A small robot measures its travel by watching a gear turn. We need the pattern that its reflective infrared sensor reads.

1. It goes on the flat face of an off-white gear. The face is clear out to a diameter of 23.5 mm, with a raised land of 6 mm in the middle.
2. The gear turns five times for each turn of a 39 mm wheel.
3. The sensor looks at a spot 8.6 mm from the gear's centre and must see a change at least every 2.5 mm of travel.
4. A fixed board edge stands 1.2 mm from the face, and the gear can float 0.2 mm toward it.
5. A beginner applies it by hand.
6. 20,000 a year.

The gear is already pale, so only the dark fields have to be added. I cut them from matt black self-adhesive PET film, 0.1 thick, which leaves 0.9 to the board's edge even with the gear at the end of its float.

Six sectors of 30 degrees give 12 edges a turn of the gear and 60 a turn of the wheel. The wheel rolls 122.5 mm, so each step is 2.04 mm. Five sectors would give 2.45, with almost nothing in hand.

A ring out to 12.6 mm diameter joins the sectors, so the builder places one piece instead of six. It ends 2.3 mm inside the sensor's spot. The 6.4 hole drops over the 6 mm land and centres the sticker. The outside is 22, short of the tooth roots. The whole outline is cut with one steel-rule die.

The model, in OpenSCAD:

```openscad
// Encoder sticker. Black sectors that the odometer reads against the white gear.

$fn = 96;

STICKER_D = 22;
STICKER_RING = 12.6;
STICKER_HOLE = 6.4;
STICKER_T = 0.1;
SECTORS = 6;

function polar(r, degrees) = [r * cos(degrees), r * sin(degrees)];

module sector() {
    half_angle = 0.25 * 360 / SECTORS;
    intersection() {
        circle(d = STICKER_D);
        polygon([[0, 0], polar(STICKER_D, -half_angle), polar(STICKER_D, half_angle)]);
    }
}

module sticker() {
    linear_extrude(STICKER_T)
        difference() {
            union() {
                circle(d = STICKER_RING);
                for (k = [0 : SECTORS - 1])
                    rotate(k * 360 / SECTORS) sector();
            }
            circle(d = STICKER_HOLE);
        }
}

sticker();
```
